Front piece of a robot's wrist: it holds the bearing in which the tool flange turns.

Distances are forward from the joint with the wrist housing, on the flange's axis.

- Housing: 82 × 86 mm, corners cut by 6 mm. M5 threads at ±27, ±36 mm. Two 5 mm dowels at (35, −25) and (−35, 25) mm.
- Crossed roller bearing 35 × 60 × 10 mm, rear face at 7 mm. A ring of Ø74 with six M3 screws on a 67 mm circle clamps it from behind. The bearing must stand 0.2 mm proud of its seat: a 0.15 mm shim under the ring's rim, picked at assembly, leaves 0.02 to 0.05 mm of nip.
- Lip seal 42 × 52 × 4 mm in front of the bearing.
- Tool flange: Ø63 disc with its back at 24 mm, and on it a Ø59 boss with its back at 22.3 mm. Both turn.
- Load: 7 kg, 112 mm forward of the joint.
- Coolant splash, IP54. Build rate 200 a year.

The bearing's centre is 12 mm forward, so 7 kg acts 100 mm beyond it: 6.9 N m at rest. That is light work for aluminium. What counts is that seal, bearing and clamp share one axis, so I mill the nose from 6061-T6 and bore the bearing seat from the rear.

The seat is Ø60 and 9.8 mm deep. The 10 mm bearing stands 0.2 mm proud, which leaves the clamp 0.05 mm of nip over its 0.15 mm shim. Ahead of it is a Ø52 bore for the seal. Behind it a Ø75 room takes the clamp ring and leaves 3.5 mm of wall at the sides.

The nose is 23 mm long and ends 1 mm behind the turning disc. A shallow Ø61 recess lets the flange's boss dip into it with 1 mm to spare, so splashes must turn a corner before they meet the seal.

The M5 heads bear on counterbored faces 8 mm from the joint. The dowels centre the nose. Outside, a cone narrows it to Ø70.

The model, in FreeCAD:

```python
"""Wrist nose.

The origin lies on axis 5, about which the wrist tilts, 36 mm behind the joint with the wrist housing; forward is -y, and z is up.
"""

import math
import FreeCAD as App
import Part
from FreeCAD import Vector

HAND = 68  # axis 5 to the flange face
PLAY = 0.04  # on the diameter of a dowel's sliding fit, added to the hole
NIP = 0.2  # a bearing's ring stands so far proud of its seat, so that its clamp bears on it
LEAD_IN = 0.5
PITCH = {2.5: 0.45, 3: 0.5, 4: 0.7, 5: 0.8, 6: 1.0, 8: 1.0}  # the last is the fine thread M8 x 1; this part has none
CLEARANCE = {2.5: 2.9, 3: 3.4, 4: 4.5, 5: 5.5, 6: 6.6}
COUNTERBORE = {2.5: 5, 3: 6, 4: 8, 5: 10, 6: 12}
DRILL_POINT = 140

ROLLER_BEARING = dict(bore=35, outside=60, width=10)  # crossed roller RB 3510
NOSE_SEAL = dict(bore=42, outside=52, width=4)
ENCODER_FLOOR = 3.4  # thickness of the clamp ring
CLAMP_CIRCLE = 33.5
NOSE_ROOM_R = 37.5
WRIST_HALF = 41
WRIST_HIGH = 43
WRIST_CHAMFER = 6
WRIST_SEAM = -36
WRIST_CONE, WRIST_SCREW_AT = ((56, -41.5), (35, -59)), (27, 36)
BEARING_6_Y = -43
FLANGE_BACK = (29.5, 9.7)


def tan(degrees):
    return math.tan(math.radians(degrees))


def polar(radius, degrees):
    return (radius * math.cos(math.radians(degrees)), radius * math.sin(math.radians(degrees)))


def circle_of(radius, count, start=0):
    return [polar(radius, start + 360 * k / count) for k in range(count)]


def corners_of(u, v):
    return [(a * u, b * v) for a, b in ((1, 1), (-1, 1), (-1, -1), (1, -1))]


def octagon(half_u, half_v, corner, level):
    u, v = half_u - corner, half_v - corner
    points = [(half_u, v), (u, half_v), (-u, half_v), (-half_u, v), (-half_u, -v), (-u, -half_v), (u, -half_v), (half_u, -v)]
    corners = [Vector(x, level, z) for x, z in points]
    return Part.Face(Part.makePolygon(corners + corners[:1]))


def cylinder(start, end, radius, at=(0, 0)):
    """A cylinder between two levels of y; at holds x and z."""
    way = Vector(0, math.copysign(1, end - start), 0)
    return Part.makeCylinder(radius, abs(end - start), Vector(at[0], start, at[1]), way)


def cone(start, end, start_radius, end_radius, at=(0, 0)):
    """A cone between two levels of y; at holds x and z."""
    way = Vector(0, math.copysign(1, end - start), 0)
    return Part.makeCone(start_radius, end_radius, abs(end - start), Vector(at[0], start, at[1]), way)


def cut_all(shape, tools):
    for tool in tools:
        shape = shape.cut(tool)
    return shape


def seat(mouth, floor, radius):
    """A round seat with a lead-in at its mouth."""
    way = math.copysign(LEAD_IN, floor - mouth)
    return [cone(mouth, mouth + way, radius + LEAD_IN, radius), cylinder(mouth + way, floor, radius)]


def blind_hole(mouth, depth, d, at):
    """A drilled hole towards -y, with the drill's point at its floor."""
    floor = mouth - depth
    return [cylinder(mouth, floor, d / 2, at), cone(floor, floor - d / 2 / tan(DRILL_POINT / 2), d / 2, 0, at)]


def thread_hole(mouth, size, engaged, at):
    """A tapped hole for a screw that enters it so far."""
    depth = round(engaged + 1.5 * PITCH[size] + 0.3, 1)
    drilled = round(depth + 1.5 * PITCH[size] + 0.5, 1)
    return [cylinder(mouth, mouth - depth, size / 2, at), *blind_hole(mouth, drilled, size - PITCH[size], at)]


SEAL_6_Y = FLANGE_BACK[1] - HAND + 1
CLAMP_SCREWS = dict(points=circle_of(CLAMP_CIRCLE, 6, 90), size=3, length=10, grip=ENCODER_FLOOR)
WRIST_NOSE_SCREWS = dict(level=WRIST_SEAM - 8, points=corners_of(*WRIST_SCREW_AT), size=5, grip=8)
WRIST_NOSE_DOWELS = dict(level=WRIST_SEAM, points=[(35, -25), (-35, 25)], d=5, length=10)


def roller_bearing_seat(front, bearing_face, rear):
    """Bore for the seal, seat for the crossed roller bearing, and room and threads for the clamp ring."""
    floor = bearing_face - NIP
    tools = seat(front, bearing_face, NOSE_SEAL["outside"] / 2)
    tools += seat(floor, bearing_face - ROLLER_BEARING["width"], ROLLER_BEARING["outside"] / 2)
    tools.append(cylinder(floor, rear, NOSE_ROOM_R))
    grip = CLAMP_SCREWS["grip"] + NIP
    for p in CLAMP_SCREWS["points"]:
        tools += thread_hole(floor, CLAMP_SCREWS["size"], CLAMP_SCREWS["length"] - grip, p)
    return tools


def clear(screws, recess):
    """Their holes in the piece that they clamp, with the heads recessed so far."""
    level, size = screws["level"], screws["size"]
    tools = []
    for p in screws["points"]:
        tools.append(cylinder(level - recess, level, COUNTERBORE[size] / 2, p))
        tools.append(cylinder(level - recess, level + screws["grip"], CLEARANCE[size] / 2, p))
    return tools


def ream(dowels):
    tools = []
    for p in dowels["points"]:
        tools += blind_hole(dowels["level"], dowels["length"] / 2 + 1.5, dowels["d"] + PLAY, p)
    return tools


(wide, wide_y), (narrow, front) = WRIST_CONE
nose = octagon(WRIST_HALF, WRIST_HIGH, WRIST_CHAMFER, front).extrude(Vector(0, WRIST_SEAM - front, 0))
seam_radius = narrow + (wide - narrow) * (WRIST_SEAM - front) / (wide_y - front)
nose = nose.common(cone(front, WRIST_SEAM, narrow, seam_radius))
nose = cut_all(nose, seat(front, SEAL_6_Y, FLANGE_BACK[0] + 1))
nose = cut_all(nose, roller_bearing_seat(SEAL_6_Y, BEARING_6_Y, WRIST_SEAM))
nose = cut_all(nose, clear(WRIST_NOSE_SCREWS, recess=12))
nose = cut_all(nose, ream(WRIST_NOSE_DOWELS))

result = nose.removeSplitter()
Part.show(result)
```
